The user's cooling water enters the diffusion pump here. The part leads it from a compression fitting to a sleeve beside the pump's wall.

The sleeve has a 6.1 mm bore and takes 3.5 mm of tube. It lies level and points outward, parallel to a radial line from the pump's axis and 8.5 mm to the left of it. The tube's end inside it is 69.5 mm from the axis, measured along that line.

The mouth must face the same way as the water outlet: level, and 48° anticlockwise from the sleeve's direction, seen from above. Bring it 130 to 145 mm out from the axis, measured in the mouth's direction, so that a spanner reaches the fitting. The fitting is for 6 mm tube and slides on by 15 mm.

Expect 20 °C water at up to 4 bar and 60 l/h. The sleeve joint is made in a vacuum furnace, and our bender grips 9.5 mm of straight. Yearly need: 400.

A single bend does the job. From the sleeve the tube runs 11.5 mm straight, which covers the 3.5 mm socket and gives the bender its 9.5 mm grip. It then turns 48° at 12 mm radius, two tube diameters.

The last straight is 69.5 mm long and puts the mouth 139 mm out from the axis. The fitting needs only 15 mm of it; the rest brings the nut away from the pump, where a spanner can turn.

The fitting fixes the outside at 6 mm. With a 0.6 mm wall the bore is 4.8 mm, and 4 bar gives 0.4 × 6 / 1.2 = 2 MPa. The tube is CNC bent from 304L, which resists the water and, being low in carbon, stands the slow cooling when the sleeve is brazed on.

CAD program (CadQuery, mm):

```python
"""Water inlet."""

from math import cos, radians, sin
import cadquery as cq

BULGE_R = 63.5
PIPE_D = 6
PIPE_WALL = 0.6
PIPE_BEND = 12
PORT_BEARING = -48
PORT_PITCH = 17
SLEEVE_GAP = 1
SLEEVE_X = 69  # the port sleeves stand 2 clear of the wall, so that a water joint can leak only to the room
INLET_STUB, INLET_RUN = 17.5, 69.5


def pipe_section(plane):
    return cq.Workplane(plane).circle(PIPE_D / 2).circle(PIPE_D / 2 - PIPE_WALL)


start_x = SLEEVE_X + SLEEVE_GAP / 2
bend_x = BULGE_R + INLET_STUB
angle = radians(-PORT_BEARING)
bend_end = (
    bend_x + PIPE_BEND * sin(angle),
    PORT_PITCH / 2 + PIPE_BEND * (1 - cos(angle)),
    0,
)

stub = pipe_section(cq.Plane.named("YZ", origin=(start_x, PORT_PITCH / 2, 0))).extrude(bend_x - start_x)

bend = pipe_section(cq.Plane.named("YZ", origin=(bend_x, PORT_PITCH / 2, 0))).revolve(
    -PORT_BEARING, (PIPE_BEND, 0, 0), (PIPE_BEND, 1, 0)
)

run = pipe_section(
    cq.Plane(origin=bend_end, xDir=(-sin(angle), cos(angle), 0), normal=(cos(angle), sin(angle), 0))
).extrude(INLET_RUN)

result = stub.union(bend, glue=True, tol=1e-4).union(run, glue=True, tol=1e-4)
```
